We need the front roof skin of a driverless sweeper's cab, 200 a year, white and weatherproof. Positions are from the front axle, the middle plane and the ground. It reaches from the windscreen, whose top is 850 mm ahead and 1,750 high, back to a seam 190 mm behind the axle, and sheds water beyond door glass at 541 mm to each side. Its supports lie on an arc of 3,896 mm radius that crests 2,016 high, 300 mm behind the axle. M8 screws hold it at ±400 mm, 545 and 100 ahead and 160 behind, and at ±240 and ±410 mm, 768 ahead. A 140 mm lidar sits 545 ahead at 2,098 high, on two M6 screws at ±40 mm, and its cable comes in 38 mm ahead of its middle. A second, 76 mm wide and 42 high, stands inside, 827 ahead at 1,909, and looks forward. Two cameras look out at ±46 mm, 1,860 high, and two M22 work lamps at ±444 mm, 1,790 high. The wiper's two 12 mm spindles come out 15 and 60 mm to the left, 1,778 high, and its cover is held by M6 rivet nuts in the skin at ±115 mm, 1,765 high.

A skin over a metre wide, at 200 a year, suits vacuum forming over a single tool. ASA keeps its colour outdoors without paint. The walls are drawn 4 mm thick. The skin has about a third more surface than its plan, so a 4 mm sheet would thin to 3 mm on average; it takes a 6 mm sheet, which leaves about 4.5 mm. The front leans back 3° so that it leaves the tool.

The upper lidar stands higher than the roof, so the skin rises into a pod with leaning flanks and rounded blends, where a sharp step would thin the sheet. The pod's top is flat at 2,098 mm as the lidar's seat. Its nose is cut through from side to side by a 56 mm round notch. The notch's axis lies 862 mm ahead, up to 16 mm behind the front of the skin, so the opening there is only 48 mm high: it leaves about 2 mm below the second lidar and 4 mm above it.

Along both sides the skin turns out into a gutter that ends 554 mm from the middle, beyond the door glass. Three beads, 5 mm high, stiffen the broad top between its screws.

Ten 9 mm holes take the M8 screws. Openings for cameras, lamps, wiper and lidar cable are trimmed after forming.

The part in build123d (millimetres):

```python
"""Roof cap."""

import math
from functools import cache
from build123d import *

HEIGHT = 2155
X, Y, Z = Vector(1, 0, 0), Vector(0, 1, 0), Vector(0, 0, 1)
CLEAR = {3: 3.4, 4: 4.5, 5: 5.5, 6: 6.6, 8: 9, 10: 11, 12: 13.5, 16: 17.5, 20: 22}  # ISO 273 medium
SKIN = 4  # wall of the formed covers
DRAFT = 3
STEM_HOLE = 22.5
RIVET_NUT = {6: (9, 13.7, 6.5), 8: (11, 15.4, 8)}  # hole, depth once set, length of thread
NUT_HOLE = {d: size[0] for d, size in RIVET_NUT.items()}


def tan(angle):
    return math.tan(math.radians(angle))


def sin(angle):
    return math.sin(math.radians(angle))


def cos(angle):
    return math.cos(math.radians(angle))


def facing(point, way):
    """A place at the point whose z axis looks that way."""
    way = Vector(way).normalized()
    across = Y if abs(way.X) > 0.9 else X
    return Location(Plane(point, x_dir=across - way * across.dot(way), z_dir=way))


def spots(way, xs, ys, zs):
    """A grid of places that all look one way: where screws bear, or holes begin."""
    row = lambda v: v if isinstance(v, (tuple, list)) else (v,)
    return [facing((x, y, z), way) for x in row(xs) for y in row(ys) for z in row(zs)]


def each_of(outer, inner):
    """Every inner place, taken along to every outer one."""
    return [a * b for a in outer for b in inner]


def sunk(places, depth):
    return [at * Pos(0, 0, -depth) for at in places]


def pm(size):
    return (size, -size)


def both(points):
    """A half outline and its mirror image."""
    return [*points, *((-p[0], *p[1:]) for p in reversed(points) if p[0])]


ROOF_W, ROOF_TOP, ROOF_CREST_Y, ROOF_R, ROOF_SHOULDER = 538, 2020, 300, 3900, 72
ROOF_RIM = 1735
ROOF_SEAM = 190
GUTTER_DROP = 98
GUTTER_X = 554
ROOF_AXIS = Axis((0, ROOF_CREST_Y, ROOF_TOP - ROOF_R), X)
BROW_Y, BROW_R, BROW_EDGE = -888, 3600, 12
CAMERA_DECK, CAMERA_BAR = 1896, 105
POD_Y, POD_TOP, POD_R, POD_EDGE, POD_BLEND = -545, 2098, 1000, 30, 12
POD_NOSE, POD_TAIL, POD_W, POD_SLOPE, POD_WAIST, POD_NOSE_R, POD_FLARE = -874, -150, 252, 27, 1980, 135, 25
NOTCH, NOTCH_D = facing((0, -862, 1930), X), 56
TOP_LIDAR = Pos(0, POD_Y, POD_TOP)
LIDAR_FEET, LIDAR_CABLE = spots(-Z, pm(40), 0, 0), Pos(0, -38, 0)
CAMERAS = spots(-Y, pm(46), -876, 1860)
WORK_LAMP_X, WORK_LAMP_Z = 444, 1790
BEAD_R, BEAD_H, BEAD_X = 90, 5, 330
PILLAR_Y = (-775, 225, 355)
BOW_Y, BOW_X = (POD_Y, -100, 160, PILLAR_Y[2]), 400
TAB_X, TAB_Y = (*pm(240), *pm(410)), -768  # screws along the front of the roof
WIPER_X = (15, 60)
WIPER_Y = -893
WIPER_Z = 1778
WIPER_PIVOTS = spots(-Y, WIPER_X, WIPER_Y, WIPER_Z)
CUT, KEEP = Mode.SUBTRACT, Mode.INTERSECT
FLOOR = (Align.CENTER, Align.CENTER, Align.MIN)


def front_at(y):
    """Sketch plane with x and z as its axes; it extrudes toward -y."""
    return Plane.XZ.offset(-y)


def top_at(z):
    return Plane.XY.offset(z)


def trace(plane, corners, closed=False):
    """Lines through corners (u, v), or (u, v, radius) where they are rounded."""
    points, runs = [Vector(c[0], c[1]) for c in corners], []
    for k, (corner, p) in enumerate(zip(corners, points)):
        back, on = (points[k - 1] - p).normalized(), (points[(k + 1) % len(points)] - p).normalized()
        radius, half = corner[2] if len(corner) > 2 else 0, math.acos(max(-1, min(1, back.dot(on)))) / 2
        reach = radius and radius / math.tan(half)
        runs.append([p + back * reach, p + (back + on).normalized() * (radius / math.sin(half) - radius), p + on * reach] if radius else [p])
    edges = []
    for run, following in zip(runs, runs[1:] + runs[:closed]):
        if len(run) == 3:
            edges.append(Edge.make_three_point_arc(*run))
        if (following[0] - run[-1]).length > 1e-5:
            edges.append(Edge.make_line(run[-1], following[0]))
    return plane * Wire(edges)


def outline(plane, corners):
    return plane * Face(trace(Plane.XY, corners, True))


def rect(u0, u1, v0, v1, radius=0):
    return [(u0, v0, radius), (u1, v0, radius), (u1, v1, radius), (u0, v1, radius)]


def slab(plane, thickness, corners, mode=Mode.ADD):
    """Extrudes an outline from its plane."""
    extrude(outline(plane, corners), amount=thickness, dir=plane.z_dir, mode=mode)


def block(xs, ys, zs, radius=0, mode=Mode.ADD):
    """A box between two x, two y and two z, with rounded upright edges."""
    slab(top_at(min(zs)), max(zs) - min(zs), rect(*xs, *ys, radius), mode)


def turned(corners, place=Location(), mode=Mode.ADD):
    """Revolves an outline (radius, z) about a place's z axis."""
    add(Solid.revolve(outline(Plane.XZ, corners), 360, Axis.Z).moved(place), mode=mode)


def rod(places, diameter, length, mode=Mode.ADD):
    """Cylinders that stand on the places."""
    with Locations(*places):
        Cylinder(diameter / 2, length, align=FLOOR, mode=mode)


def through(places, diameter, reach=30):
    """Holes that go both ways from the places."""
    rod(sunk(places, reach), diameter, 2 * reach, CUT)


def formed(body, xs, ys, zs, wall=SKIN):
    """The sheet over a forming tool, trimmed to a box; body(inset) is the outer shape, set in by so much."""
    add(body(0))
    block(xs, ys, zs, mode=KEEP)
    add(body(wall), mode=CUT)


def on_roof(x, y, drop=0):
    """A place so far under the roof's top, looking out of it."""
    radius = ROOF_R - drop
    way = Vector(0, y - ROOF_CREST_Y, math.sqrt(radius**2 - (y - ROOF_CREST_Y) ** 2))
    return facing(ROOF_AXIS.position + way + X * x, way)


def on_brow(x, z):
    """A place on the cone that is the roof's front."""
    radius = BROW_R - (z - ROOF_RIM) * tan(DRAFT)
    reach = math.sqrt(radius**2 - x**2)
    return facing((x, BROW_Y + BROW_R - reach, z), (x, -reach, radius * tan(DRAFT)))


WORK_LAMPS = [on_brow(x, WORK_LAMP_Z) for x in pm(WORK_LAMP_X)]
WIPER_NUTS = [on_brow(x, 1765) for x in pm(115)]


def roof_vault(inset, back, gutter):
    """The roof's section with its shoulders, and gutters over the doors, swept along its arc."""
    top, ledge, wall = ROOF_R - inset, ROOF_R - GUTTER_DROP - inset, lambda r: ROOF_W - 5 + (ROOF_R - r) * 0.08 - inset
    flank = [(wall(ledge), ledge, 12 + inset), (600 - inset, ledge, 20 - inset), (630 - inset, ledge - 300)] if gutter else [(wall(ledge - 300), ledge - 300)]
    with BuildPart() as vault:
        section = outline(Plane(ROOF_AXIS.position, x_dir=X, z_dir=-Y), both([(wall(top), top, ROOF_SHOULDER - inset), *flank]))
        add(Solid.revolve(section.rotate(ROOF_AXIS, -4), 25, ROOF_AXIS))
        split(bisect_by=Plane((0, back - inset, ROOF_TOP - GUTTER_DROP), z_dir=(0, 1, tan(DRAFT))), keep=Keep.BOTTOM)
    return vault.part


def pod_plan(inset, z):
    """The pod's outline at a height: a round nose, flanks that lean in, a blunt tail."""
    lean = (z - POD_WAIST) * tan(POD_SLOPE) + inset / cos(POD_SLOPE)
    radius = POD_NOSE_R - (z - POD_WAIST) * 0.4 - inset
    apex = POD_NOSE + (z - POD_WAIST) * tan(DRAFT) + inset - radius * (1 / sin(POD_FLARE) - 1)
    return both([(0, apex, radius), (POD_W - lean, apex + (POD_W - lean) / tan(POD_FLARE), 360 - lean), (POD_W - lean, POD_TAIL - lean, 115 - lean)])


def pod(inset):
    with BuildPart() as body:
        loft([outline(top_at(z), pod_plan(inset, z)) for z in (ROOF_RIM + 60, POD_TOP + 20)], ruled=True)
        with Locations(Location((0, POD_Y, POD_TOP + 4 - POD_R), (90, 0, 90))):
            Sphere(POD_R - inset, mode=KEEP)
        fillet(body.faces().filter_by(GeomType.SPHERE).sort_by(Axis.Z)[-1].edges(), POD_EDGE - inset)
        split(bisect_by=top_at(POD_TOP - inset), keep=Keep.BOTTOM)  # seat of the top lidar
    return body.part


def bead(x, y, along, bow, half, inset):
    """A stiffening bead that rises from the roof and runs out at both ends."""
    at = on_roof(x, y, BEAD_R - BEAD_H)
    up = at.z_axis.direction
    way = (along - up * along.dot(up)).normalized()
    hub, turn = Axis(at.position - up * bow, up.cross(way)), math.degrees(half / bow)
    add(Solid.revolve(Face(Wire.make_circle(BEAD_R - inset, Plane(at.position, x_dir=-up, z_dir=way))).rotate(hub, -turn), 2 * turn, hub))


@cache
def roof_body(inset):
    with BuildPart() as body:
        add(roof_vault(inset, ROOF_SEAM + 35, True))
        slab(front_at(-760), 180, both([(CAMERA_BAR + 70 - inset * 1.16, CAMERA_DECK - 120), (CAMERA_BAR - inset * 0.58, CAMERA_DECK - inset, 20 - inset)]))
        fillet(body.edges(Select.NEW).filter_by(GeomType.LINE, reverse=True), 22 + inset)
        add(pod(inset))
        fillet(body.edges(Select.NEW), POD_BLEND + inset)
        turned([(0, -60), (BROW_R - inset + 60 * tan(DRAFT), -60), (BROW_R - inset - 400 * tan(DRAFT), 400), (0, 400)], Pos(0, BROW_Y + BROW_R, ROOF_RIM) * Rot(0, 0, 90), KEEP)
        brow = body.faces().filter_by(GeomType.CONE).sort_by(Axis.Y)[0]
        fillet(brow.edges().filter_by_position(Axis.Z, ROOF_RIM - 59, HEIGHT), BROW_EDGE - inset)
        for x in pm(BEAD_X):
            bead(x, -60, Y, 2300, 270, inset)
        bead(0, 50, X, 5000, 270, inset)
    return body.part


TAB_SCREWS = [on_roof(x, TAB_Y) for x in TAB_X]
ROOF_SCREWS = [on_roof(x, y) for y in BOW_Y[:3] for x in pm(BOW_X)] + TAB_SCREWS
ROOF_HOLES = [(at, d) for places, d in ((ROOF_SCREWS, CLEAR[8]), (each_of([TOP_LIDAR], LIDAR_FEET), CLEAR[6]), ([TOP_LIDAR * LIDAR_CABLE], 14), (CAMERAS, 16), (WORK_LAMPS, STEM_HOLE), (sunk(WIPER_PIVOTS, 8), 14), (WIPER_NUTS, NUT_HOLE[6])) for at in places]

with BuildPart() as cap:
    formed(roof_body, pm(GUTTER_X), (BROW_Y - 10, ROOF_SEAM), (ROOF_RIM, HEIGHT))
    through([NOTCH], NOTCH_D, 200)
    for at, d in ROOF_HOLES:
        through([at], d, 16)

result = cap.part
```
